At the end of each aircraft arm a motor mount sits on a 28 mm carbon tube, and this part closes the grip from below. From the tube's axis and the motor's axis, the mount's saddle covers the tube from 18 to 40 mm inboard, ends 0.5 mm above the tube's axis, is 44 mm wide, and has M3 threads at 24 and 34 mm inboard, 18 mm to each side. Lift of 35 N or a hand's 80 N at the motor's axis puts about 65 N on one end of the part. A cover's floor lies 16.2 mm below the tube's axis, some rain gets in, and 1,800 are needed a year.

The section is the same along the whole length, so I saw the part from a 6063-T6 profile and only drill it. At 1,800 pieces of 22 mm that is about 40 m of profile a year, and no piece needs its curve machined.

The inside is half a 28 mm circle, cut off 0.5 mm below the tube's axis. With the mount ending 0.5 mm above it, a 1 mm gap stays open, so the screws squeeze the tube and don't just close metal on metal.

Around the tube the wall is 1.8 mm, which puts the lowest point at 15.8 mm, inside the cover. The ears carry the screw heads and are 5.5 mm thick, so they hardly bend between screw and tube. Four 3.4 mm holes match the mount's threads. Overall width is 43 mm, half a millimetre inside the mount on each side. Tumbling takes off the saw's burrs before anodising.

The part in OpenSCAD (millimetres):

```openscad
// Clamp cap.

$fn = 96;

M3_CLEAR = 3.4;
TUBE_D = 28;
CLAMP_X0 = -40;
CLAMP_X1 = -18;
CLAMP_W = 44;
CLAMP_SLIT = 1;
CLAMP_HOLES = [for (x = [-34, -24], y = [-18, 18]) [x, y]];
CLAMP_EAR = 6;
CLAMP_WALL = 1.8;
eps = 0.01;

// Plain holes along z.
module bores(spots, d, z0, z1) {
    for (p = spots)
        translate([p[0], p[1], min(z0, z1) - eps])
            cylinder(d = d, h = abs(z1 - z0) + 2 * eps);
}

module clamp_cap_section() {
    difference() {
        union() {
            circle(TUBE_D / 2 + CLAMP_WALL);
            square([CLAMP_W - 1, 2 * CLAMP_EAR], center = true);
        }
        circle(d = TUBE_D);
        translate([-CLAMP_W / 2, -CLAMP_SLIT / 2])
            square([CLAMP_W, TUBE_D]);
    }
}

difference() {
    translate([CLAMP_X0, 0, 0])
        rotate([90, 0, 90])
            linear_extrude(CLAMP_X1 - CLAMP_X0)
                clamp_cap_section();
    bores(CLAMP_HOLES, M3_CLEAR, -CLAMP_EAR, 0);
}
```
